Each arm of a spraying drone is a tube that folds at mid-length, with three electric leads inside. Water and dirt can enter at the fold. This part stops them from travelling along the tube, and holds the leads in place on each side of the fold.

- One part must fit both tubes, with bores of 37 mm and 38 mm.
- Leads, measured from the tube's axis: two of 4.5 mm, 6.5 mm to the left and right and 4 mm below; one of 3 mm, 6 mm to the right and 4.5 mm above.
- The leads already carry a connector of 22 × 18 mm when this part goes on. It must also come off again.
- The arm is folded by hand several times a day.
- Rain, wash water and crop chemicals, 0 to 40 °C.
- 1,800 a year.

The part has to seal on two bores and three leads, yet go on sideways past a finished connector. A soft disc with slits does both. I cut it by laser from 4 mm EPDM sheet, which stands water and most spray chemicals and needs no mould.

The disc is 38.6 mm across. That is 0.6 mm over the larger bore and 1.6 mm over the smaller, so it grips in both tubes.

Each hole has its lead's own diameter. From each, a 0.2 mm slit, a single pass of the laser, runs out to the rim, so that the lead is pressed in from the side. The three slits take 0.6 mm out of the rim. The larger tube shortens the rim by π × 0.6 = 1.9 mm, which is enough to close them there. Nearer the axis it shortens less: at the holes' outer edges, some 9 mm out, by 1.9 × 9 / 19.3 = 0.9 mm. That still closes them right down to the leads. Slits of 0.5 mm would take 1.5 mm: they would close at the rim, but each would stay about 0.2 mm open beside its lead in the larger tube, and water could pass. The smaller tube takes 2.3 mm out of the same circle and would close either.

The part in CadQuery (millimetres):

```python
"""Cable plug."""

import math
import cadquery as cq

ARM_LEADS = ((6.5, -4, 4.5), (-6.5, -4, 4.5), (6, 4.5, 3))  # plus, minus and signal: y, z and diameter
CABLE_PLUG_T = 4
CABLE_PLUG_D, PLUG_SLIT = 38.6, 0.2  # each slit is a single pass of the laser; the tube squeezes it shut right down to the lead


def make_cable_plug():
    """Grips the arm's leads, and keeps what enters at the fold from travelling along the tube. It is slit to each hole, so that it goes on and off a finished loom.
    Drawn flat: the tube's axis is Z here, and the leads' y and z across the tube are X and Y."""
    plug = cq.Workplane("XY").circle(CABLE_PLUG_D / 2).extrude(CABLE_PLUG_T)
    for y, z, d in ARM_LEADS:
        hole = cq.Workplane("XY").center(y, z).circle(d / 2).extrude(CABLE_PLUG_T)
        slit = (
            cq.Workplane("XY")
            .rect(CABLE_PLUG_D / 2, PLUG_SLIT, centered=(False, True))
            .extrude(CABLE_PLUG_T)
            .rotate((0, 0, 0), (0, 0, 1), math.degrees(math.atan2(z, y)))
            .translate((y, z, 0))
        )
        plug = plug.cut(hole).cut(slit)
    return plug


result = make_cable_plug()
```
